- Body of a servo motor: holds the stator and joins two end brackets whose faces are 119 apart. Datum: front face and shaft axis; angles anticlockwise from the right, seen from the rear.
- Stator: steel, 164.24 across (-0.04/+0.08), 82 long, its front end at 16. It must not turn under 50.1 N m at 106 °C.
- Bracket spigots: 161.98 in front, 164.98 behind, each 4.5 long with an O-ring.
- Each bracket: four M8 screws on a 184 circle at 30, 120, 210 and 300°, reaching up to 14.5 in.
- Machine bolts: M12, heads 18 across, on a 200 circle at 45°, reached by a key from behind.
- On top: M3 screws on a 34.9 square centred at 91.5; a lead grommet for a round-ended 25 x 12 opening at 104.5, long side across; an M4 earth screw at 67, 8 to the left. A connector box covers them all; its gasket lies on the frame from 54.5 to 117 and reaches 23.5 to each side.
- Outside: within 176 square. Coolant splash.
- 12,000 a year.

The bolts need a clear lane along each corner and the rest is constant in section, so I extrude 6063-T6 and saw it. The outline is 175 square, hollowed at the corners to a 178 barrel; an 18 bolt head clears that by 2.

The seat is bored 164, so the stator is 0.24 tight. Aluminium gains 0.0019 mm a kelvin on steel, which leaves about 0.08 at 106 °C and still holds many times 50.1 N m. A shoulder at 16 stops the stack, with a 2 wide relief so that its edge reaches home.

Shrinking stretches the frame, so the registers, 162 and 165, get their last cut afterwards. Outside a 184 circle the end faces are relieved by 0.8, except for a 13 land round each M8 screw. There the bracket is clamped on metal and does not bend over the gap. The M8 threads are 18 deep.

The model, in build123d:

```python
"""Frame.

z = 0 is its front face, with +z toward the rear and +y up.
Sizes named X_... count from the motor's mounting face, 19 in front of that.
"""

import math
from build123d import *

TAP_DRILL = {2: 1.6, 2.5: 2.05, 3: 2.5, 4: 3.3, 6: 5, 8: 6.8}
EDGE_BREAK = 0.3  # on the frame's cut edges that a hand meets
FLANGE_CORNERS = 230
TIE_CIRCLE = 184
TIE_ANGLE = 30
TIE_M = 8
SPIGOT_L = 4.5
X_FRAME, FRAME_L = 19, 119
FRAME_W, LOBE_W, BARREL_D, LOBE_R, VALLEY_R = 175, 114, 178, 2.5, 8
SEAM_D, SEAM = 184, 0.8  # the end faces are relieved outside this circle
LAND_D, LAND_R = 13, 8  # but for a land round each screw, on which the bracket is clamped
TOP_GROOVES, TOP_GROOVE = (33, 41, 49), (2.5, 2)  # places; width and depth
SIDE_GROOVES, SIDE_GROOVE = (28, 36), (3.5, 3)  # the same on the underside
FRONT_REGISTER = 162
STATOR_SEAT = 164
REAR_REGISTER = 165
REGISTER_STOCK = 0.25  # a side; the stator stretches the frame, so both registers get their last cut after shrinking
TIE_THREAD, TIE_DRILLED = 18, 22
X_WINDOW, WINDOW_W, WINDOW_L = 123.5, 12, 25
X_EARTH = 86
EARTH_Y = -8
EARTH_M = 4
X_STACK = 35
X_POWER = 110.5
RECEPTACLE_M = 3
POWER = dict(flange=44.5, holes=34.9, hole=3.7, t=3.2, d=38.1, bore=33.6, top=23.9, back_d=33, back=6, pin=3.6, cup=5.2, setback=3.5, screw=40)


def polar(radius, angle):
    return radius * math.cos(math.radians(angle)), radius * math.sin(math.radians(angle))


def pattern(diameter, count, start):
    return [polar(diameter / 2, start + 360 * k / count) for k in range(count)]


def square(side):
    return [(a * side / 2, b * side / 2) for a, b in ((1, 1), (-1, 1), (-1, -1), (1, -1))]


def lean(height, angle):
    return height * math.tan(math.radians(angle))


TIES = pattern(TIE_CIRCLE, 4, TIE_ANGLE)


def outline(points, plane=Plane.XY):
    with BuildSketch(plane) as sketch:
        with BuildLine():
            Polyline(*points, close=True)
        make_face()
    return sketch.sketch


def section(points):
    """A half section (radius, z), to be revolved."""
    return outline(points, Plane.XZ)


def to_axis(points):
    """The half section between a turned contour and the axis."""
    return section([(0, points[0][1]), *points, (0, points[-1][1])])


def discs(places, diameter, z):
    with BuildSketch(Plane.XY.offset(z)) as sketch:
        with Locations(*places):
            Circle(diameter / 2)
    return sketch.sketch


def annulus(outside, inside, z=0):
    with BuildSketch(Plane.XY.offset(z)) as sketch:
        Circle(outside / 2)
        Circle(inside / 2, mode=Mode.SUBTRACT)
    return sketch.sketch


def blind_hole(d, depth, drill, drilled):
    """A tapped or reamed hole below z = 0, with the drilled hole and its point under it."""
    with BuildPart() as hole:
        revolve(section([(0, 0), (d / 2, 0), (d / 2, -depth), (drill / 2, -depth), (drill / 2, -drilled), (0, -drilled - lean(drill / 2, 31))]), Axis.Z)
    return hole.part


def lobed(width, lobe, barrel, valley):
    """The frame's outline: a square whose corners are hollowed down to the barrel."""
    with BuildSketch() as sketch:
        RectangleRounded(width, lobe, LOBE_R)
        RectangleRounded(lobe, width, LOBE_R)
        with BuildSketch():
            Circle(barrel / 2)
            Rectangle(width - 10, width - 10, mode=Mode.INTERSECT)
        fillet([v for v in sketch.vertices() if abs(math.hypot(v.X, v.Y) - barrel / 2) < 0.01], valley)
    return sketch.sketch


def frame_profile():
    with BuildSketch() as profile:
        add(lobed(FRAME_W, LOBE_W, BARREL_D, VALLEY_R))
        for side in range(4):
            places, (width, depth) = (SIDE_GROOVES, SIDE_GROOVE) if side else (TOP_GROOVES, TOP_GROOVE)
            with Locations(Rot(Z=90 * side)), Locations(*[(way * at, FRAME_W / 2) for at in places for way in (-1, 1)]):
                RectangleRounded(width, 2 * depth, 0.6, mode=Mode.SUBTRACT)
    return profile.sketch


def bracket_seat(more=0):
    """What the relief leaves standing on each end of the frame."""
    with BuildSketch() as seat:
        Circle(SEAM_D / 2 + more)
        with PolarLocations(TIE_CIRCLE / 2, len(TIES), TIE_ANGLE):
            Circle(LAND_D / 2 + more)
        fillet([v for v in seat.vertices() if abs(math.hypot(v.X, v.Y) - SEAM_D / 2 - more) < 0.01 and abs(v.Y) > 1], LAND_R - more)
    return seat.sketch


STACK_STOP = X_STACK - X_FRAME
RELIEF_D, RELIEF_W = STATOR_SEAT + 0.6, 2  # lets the stack's edge reach the shoulder
FRAME_BORE = [(FRONT_REGISTER / 2 + 0.4, 0), (FRONT_REGISTER / 2, 0.8), (FRONT_REGISTER / 2, SPIGOT_L + 0.5),
              (FRONT_REGISTER / 2 - REGISTER_STOCK, SPIGOT_L + 1), (FRONT_REGISTER / 2 - REGISTER_STOCK, STACK_STOP), (STATOR_SEAT / 2, STACK_STOP),
              (STATOR_SEAT / 2, FRAME_L - SPIGOT_L - 2), (REAR_REGISTER / 2, FRAME_L - SPIGOT_L - 0.5), (REAR_REGISTER / 2, FRAME_L - 0.8),
              (REAR_REGISTER / 2 + 0.4, FRAME_L)]
FRAME_TOP = Plane((0, FRAME_W / 2, -X_FRAME), x_dir=(0, 0, 1), z_dir=(0, 1, 0))  # its x counts from the mounting face, its y to the right seen from the rear
BOX_SCREWS = [(X_POWER + x, y) for x, y in square(POWER["holes"])]

with BuildPart() as frame:
    extrude(frame_profile(), FRAME_L)
    for z in (0, FRAME_L - SEAM):
        extrude(annulus(FLANGE_CORNERS, SEAM_D, z), SEAM, mode=Mode.SUBTRACT)
    ends = frame.faces().filter_by(Plane.XY).edges()
    chamfer([e for e in ends if e.geom_type == GeomType.LINE or e.radius < SEAM_D / 2 - 1], EDGE_BREAK)
    with BuildSketch():  # the lands
        add(bracket_seat())
        Circle(SEAM_D / 2, mode=Mode.SUBTRACT)
        add(frame_profile(), mode=Mode.INTERSECT)
    extrude(amount=FRAME_L)
    revolve(to_axis(FRAME_BORE), Axis.Z, mode=Mode.SUBTRACT)
    extrude(discs([(0, 0)], RELIEF_D, STACK_STOP), RELIEF_W, mode=Mode.SUBTRACT)
    with Locations(*[Pos(x, y, z) * Rot(X=turn) for x, y in TIES for z, turn in ((0, 180), (FRAME_L, 0))]):
        add(blind_hole(TIE_M, TIE_THREAD, TAP_DRILL[TIE_M], TIE_DRILLED), mode=Mode.SUBTRACT)
    with BuildSketch(FRAME_TOP):  # under the connector box
        with Locations((X_WINDOW, 0)):
            SlotOverall(WINDOW_L, WINDOW_W, rotation=90)
        with Locations(*BOX_SCREWS):
            Circle(RECEPTACLE_M / 2)
        with Locations((X_EARTH, EARTH_Y)):
            Circle(EARTH_M / 2)
    extrude(amount=-12, mode=Mode.SUBTRACT)

result = frame.part
```
